The encoders of our robot arm keep their turn count from a small battery board in the base. I need the lid that closes the hatch above it and carries the board, so that both lift out together.

Measure from the waist axis, y to the rear. The hatch runs from y = 96 to 134 and is up to 76 mm wide. Around it is a flat top face, 120 mm wide at y = 102 and tapering to the rear, where it ends at y = 163. Its M3 threads are at (±48, 101) and (±19, 150). Stay outside a radius of 88 mm, where the round drum rises. The board hangs on two M3 spacers at (±26, 104). A foam seal lies under the lid, and 1 mm rings at the four outer screws set its squeeze. The hall is wiped down daily. 600 a year.

The lid carries only a small board and the push of soft foam, so flat sheet is enough: 1.5 mm 5052-H32, laser-cut. There are no bends, because the rings already set the height and the foam needs a flat face.

The outline follows the tapering top face about 4 mm inside its edge. It runs from y = 91 to 159, which covers the hatch and all four threads and leaves 3 mm to the drum. Its corners have a 6 mm radius, and tumbling takes off the burr that a hand or cloth would catch.

Six 3.4 mm holes pass M3 screws: four into the base and two into the board's spacers. Undoing the outer four frees lid and board as one piece, while the board stays fixed. Paint protects the sheet from cleaning.

The model, in CadQuery:

```python
"""Battery lid."""

import cadquery as cq


def both_sides(*rows):
    """The rows, then their mirror images in x, going on round."""
    return (*rows, *((-x, *rest) for x, *rest in reversed(rows)))


BOARD_Y = 115
BOARD_SCREWS = both_sides((26, -11))
HATCH_SCREWS = both_sides((48, 101), (19, 150))
HATCH_LID = both_sides((50, 97), (50, 102), (18, 153))
CORNER_RADIUS = 6
LID = 1.5

holes = [*HATCH_SCREWS, *((x, y + BOARD_Y) for x, y in BOARD_SCREWS)]

result = (
    cq.Workplane("XY")
    .polyline(HATCH_LID)
    .close()
    .offset2D(CORNER_RADIUS)
    .extrude(LID)
    .faces(">Z")
    .workplane(origin=(0, 0, 0))
    .pushPoints(holes)
    .hole(3.4)
)
```
